Needed: the turning part that joins a flat motor's magnet ring to the rotor mast, on a helicopter for Mars. Heights are from the top face of the mast's flange.

- Mast flange: 29 mm across, 3 thick, three M3 threads on a 23 mm circle.
- Steel magnet ring: 78 mm outside, 73 inside, top at +0.5, with two opposite notches 2.05 wide at 38 mm radius.
- Fixed coils and their carrier reach +1.5, from 23.5 to 35 mm radius. Inside that, the fixed parts stay below −5.
- Above, the pitch crosshead comes down to +4.9. Its central sleeve, 14.4 across, comes down to +0.2.
- Torque 1.6 N m at peak, 3,300 rpm.
- Temperature −90 to 105 °C; the ring must stay centred and driven throughout.
- 12 a year.

Between coils and crosshead there are 3.4 mm, so the piece has to be a flat wheel. Its web is 2 mm thick, from +2 to +4, which leaves 0.5 mm over the coils and 0.9 under the crosshead. Countersunk screws keep the top flush. A 15 mm well lets the crosshead's sleeve sink right down to the flange.

Six spokes, 5 mm wide, are enough for 1.6 N m, and the windows between them save weight.

The ring is bonded in a 78.1 mm seat. Aluminium shrinks more than steel: over 110 K the seat closes by about 0.1 mm, just the bond's gap, so cold tightens it. Heat would open it by 0.08 mm at 105 °C, 0.04 mm a side, and a bond 0.05 mm thick can't stretch that far: it has to hold the rim in, at about 15 MPa on the 2 mm deep seat. The epoxy holds to 177 °C, but whether it keeps the ring centred under that pull is still to be tested, by heating one bonded wheel to 105 °C and measuring the ring's run-out. Two 2 mm dowels in the notches carry the torque, 21 N each.

Milling from 7075 cuts ring seat, mast pilot and well in one set-up, which keeps them concentric.

CAD program (CadQuery, mm):

```python
"""Bell. The motor's rotor: an open, flat wheel, piloted on the mast's flange. Its rim shrinks onto the magnet ring in the cold, and two dowels carry the torque.
z = 0 lies 42.5 below the top face of the mast's flange."""

import cadquery as cq

GLUE = 0.1  # room for the bond, on the diameter
PLAY = 0.04  # of the pilot on the mast's flange, on the diameter
GUIDE_D = 14.4
STATOR_D = 72
STATOR_Z = 34.5
RING_D, RING_H, MAGNET_Z = 78, 9, STATOR_Z - 0.5
BELL_D, BELL_HUB_D, BELL_PCD, SKIRT_Z, BELL_Z, BELL_TOP = 80, 32, 23, 41, 42.5, 46.5
BELL_SPOKES, BELL_SPOKE_W, BELL_SPOKE_T = 6, 5, 2
MAST_FLANGE_D = 29
KEY_D = 2
RING_KEY_R = 38

RING_TOP, BELL_WELL, BELL_EDGE = MAGNET_Z + RING_H, GUIDE_D + 0.6, 0.6

seat, pilot, spokes = RING_D + GLUE, MAST_FLANGE_D + PLAY, BELL_TOP - BELL_SPOKE_T

bell = (
    cq.Workplane("XZ")
    .polyline([
        (BELL_WELL / 2, BELL_Z),
        (pilot / 2, BELL_Z),
        (pilot / 2, SKIRT_Z + 0.3),
        (pilot / 2 + 0.3, SKIRT_Z),
        (BELL_HUB_D / 2, SKIRT_Z),
        (BELL_HUB_D / 2, spokes),
        (STATOR_D / 2, spokes),
        (STATOR_D / 2, RING_TOP),
        (seat / 2, RING_TOP),
        (seat / 2, SKIRT_Z + 0.3),
        (seat / 2 + 0.3, SKIRT_Z),
        (BELL_D / 2, SKIRT_Z),
        (BELL_D / 2, BELL_TOP - BELL_EDGE),
        (BELL_D / 2 - BELL_EDGE, BELL_TOP),
        (BELL_WELL / 2, BELL_TOP),
    ])
    .close()
    .revolve(360, (0, 0, 0), (0, 1, 0))
)

arms = (
    cq.Workplane("XY", origin=(0, 0, spokes))
    .polarArray((STATOR_D + BELL_HUB_D) / 4, 0, 360, BELL_SPOKES)
    .rect((STATOR_D - BELL_HUB_D) / 2, BELL_SPOKE_W)
    .extrude(BELL_SPOKE_T)
)
windows = (
    cq.Workplane("XY", origin=(0, 0, spokes))
    .circle(STATOR_D / 2 - 0.5)
    .circle(BELL_HUB_D / 2 + 0.5)
    .extrude(BELL_SPOKE_T)
    .cut(arms)
    .edges("|Z")
    .fillet(3.5)
)

result = (
    bell.cut(windows)
    .faces(">Z")
    .workplane(origin=(0, 0, BELL_TOP))
    .polarArray(BELL_PCD / 2, 0, 360, 3)
    .cskHole(3.2, 6.8, 90)
    .faces(">Z")
    .workplane(origin=(0, 0, BELL_TOP))
    .pushPoints([(RING_KEY_R, 0), (-RING_KEY_R, 0)])
    .hole(KEY_D)
)
```
